- Rear half of a planet carrier. It runs in one bearing and holds another, for the faster rotor, inside it.
- Datum: axis and the planet-side face, z = 0, rearward positive.
- Planet pins: three, 3.01 mm, on an 18 mm circle from 0°, reaching z = 4.6, to be held tight; 296 N each at peak. Their 6 mm thrust washers rub on z = 0.
- Front half: three posts at 60°, 180° and 300°, ending at z = 0.6, with M2 screws on 19 mm. The pins do the locating.
- Outer bearing 25 × 32 × 4: inner ring at z = 1 to 5, tight.
- Inner bearing 5 × 11 × 4: outer ring at z = 1.4 to 5.4, sliding on a wave washer 0.4 high.
- A 7.2 mm pinion passes through the middle.
- Rotor hub begins at z = 5.4.
- 560 rpm; 1,500 a year.

Two bearings share one plane here, one inside the other, which saves length. Their seats are turned in one chucking so that the rotor runs true to the carrier.

Between the 11.01 mm bore and the 25.01 mm outside, the pin holes leave only 2 mm of metal on each side. That thin wall must hold a press fit, so the plate is 42CrMo4 at 30 HRC. The holes are 2.99 mm, 0.02 under the pins.

The plate is 5 mm thick. Its first millimetre forms both shoulders: 26.8 mm outside for the large bearing, and a 9.4 mm opening that stops the wave washer and lets the pinion through.

The front half's posts stand in seats 0.6 mm deep with 0.08 mm a side, so they can't argue with the pins about position; retaining compound fills the gap. Three M2 threads between the pins draw the halves together. Pin holes and post seats are cut in one set-up.

The model, in CadQuery:

```python
"""First carrier plate."""

from math import cos, radians, sin
import cadquery as cq

LEAD_IN = 0.3  # on every seat, spigot and bore
EDGE = 0.2
BEARING_PRESS, BEARING_SLIP, PIN_PRESS = 0.01, 0.01, 0.02  # one ring of each ball bearing is pressed, and the other slides
DOWEL_OVER = 0.01  # every pin and dowel is m6
ROTOR_BEARING = (5, 11, 4)  # MR115
CARRIER_BEARING = (25, 32, 4)  # 6705
RING_SHARE = 0.26  # of a bearing's section, for each ring and for the shoulder that touches it


def tight_shaft(bearing):
    return bearing[0] + BEARING_PRESS


def loose_bore(bearing):
    return bearing[1] + BEARING_SLIP


def shaft_shoulder(bearing):
    return round(bearing[0] + RING_SHARE * (bearing[1] - bearing[0]), 1)


def bore_shoulder(bearing):
    return round(bearing[1] - RING_SHARE * (bearing[1] - bearing[0]), 1)


PLANETS = 3
MODULE_1 = 0.5
SUN_1 = 12
PLANET_1 = 24
SHIFT_1 = 0.3
ORBIT_1 = MODULE_1 * (SUN_1 + PLANET_1) / 2
PLANET_1_TIP = MODULE_1 * (PLANET_1 + 2 - 2 * SHIFT_1)
PIN_1 = (3, 14)  # diameter, length
PIN_1_SEAT = round(PIN_1[0] + DOWEL_OVER - PIN_PRESS, 2)
TIP_GAP = 0.5  # between a planet and its carrier's posts
POCKET_1_R = PLANET_1_TIP / 2 + TIP_GAP
TENON, TENON_PLAY = 0.6, 0.08  # the posts are let into the other half, with so much a side for retaining compound to fill
PLATE_1_T, PLATE_1_LIP = 5, 1
SCREW_CIRCLE_1 = 19


def polar(r, angle):
    return r * cos(radians(angle)), r * sin(radians(angle))


POST_ANGLE = 180 / PLANETS


def post_seat(orbit, pocket, start, end):
    """The seat of the post on +X in the carrier's other half, between the pads that fill the planets' pockets."""
    pad = polar(orbit, POST_ANGLE)
    pads = (
        cq.Workplane("XY")
        .pushPoints([pad, polar(orbit, -POST_ANGLE)])
        .circle(pocket - TENON_PLAY)
        .extrude(TENON)
    )
    return (
        cq.Workplane("XY")
        .center((start + end) / 2, 0)
        .rect(end - start, 2 * pad[1])
        .extrude(TENON)
        .cut(pads)
    )


POST_SEAT_1 = (ORBIT_1, POCKET_1_R, bore_shoulder(ROTOR_BEARING) / 2 - 3, shaft_shoulder(CARRIER_BEARING) / 2 + 3)

plate = (
    cq.Workplane("XY")
    .circle(shaft_shoulder(CARRIER_BEARING) / 2)
    .circle(bore_shoulder(ROTOR_BEARING) / 2)
    .extrude(PLATE_1_LIP)
    .faces(">Z")
    .workplane(origin=(0, 0, 0))
    .circle(tight_shaft(CARRIER_BEARING) / 2)
    .circle(loose_bore(ROTOR_BEARING) / 2)
    .extrude(PLATE_1_T - PLATE_1_LIP)
    .faces(">Z")
    .edges()
    .chamfer(LEAD_IN)
)

seat = post_seat(*POST_SEAT_1)
for i in range(PLANETS):
    plate = plate.cut(seat.rotate((0, 0, 0), (0, 0, 1), POST_ANGLE + i * 360 / PLANETS))

plate = (
    plate.faces("<Z")
    .workplane(origin=(0, 0, 0))
    .polarArray(ORBIT_1, 0, 360, PLANETS)
    .cskHole(PIN_1_SEAT, PIN_1_SEAT + 2 * EDGE, 90)
    .faces(">Z")
    .workplane(origin=(0, 0, 0))
    .polarArray(SCREW_CIRCLE_1 / 2, POST_ANGLE, 360, PLANETS)
    .hole(2)
)

result = plate
```
